- Guides the lead screw of a drone's landing leg, and takes its end thrust while the leg is being lowered.
- Screw: steel, 5.95 mm across, with an 11 mm collar. It turns at up to 140 rpm for 12 s at a time.
- Housing: aluminium, with an 8 mm hole through 9.5 mm of metal. The bush goes in from the collar's side.
- The collar's face stands 1.6 mm from the housing's face; leave 0.1 mm of play.
- Thrust up to 290 N.
- Greased once at assembly, then left alone.
- 80 a year.

Steel turning against the aluminium housing would gall, so a bearing metal has to line the hole and face the collar. One flanged bush does both. Phosphor bronze suits slow, greased running, and the piece is turned in one setting.

The flange is 12 mm across, a little more than the collar, and 1.5 mm thick, which leaves the 0.1 mm of play. Collar and flange meet over π/4 × (11² − 6²) = 67 mm², so 290 N is only 4.3 MPa.

The bore is 6 mm and the barrel 6 mm long, as long as the screw is thick, which keeps the screw straight. Outside it measures 7.97 mm, leaving room for retaining compound in the 8 mm hole. A 0.3 mm chamfer leads it in.

CAD program (CadQuery, mm):

```python
"""Thrust bush. z = 0 is the housing's face, on which the flange rests; the barrel points to +z, into the hole."""

import cadquery as cq

RETAIN = 0.03
SCREW_D = 6
BUSH_D, BUSH_L, BUSH_FLANGE = 8, 6, (12, 1.5)  # takes the screw's thrust while the leg is let down
CHAMFER = 0.3

flange, thick = BUSH_FLANGE
barrel_r = (BUSH_D - RETAIN) / 2

bush = (
    cq.Workplane("XZ")
    .polyline(
        [
            (SCREW_D / 2, -thick),
            (flange / 2, -thick),
            (flange / 2, 0),
            (barrel_r, 0),
            (barrel_r, BUSH_L - CHAMFER),
            (barrel_r - CHAMFER, BUSH_L),
            (SCREW_D / 2, BUSH_L),
        ]
    )
    .close()
    .revolve(360, (0, 0), (0, 1))
)

result = bush
```
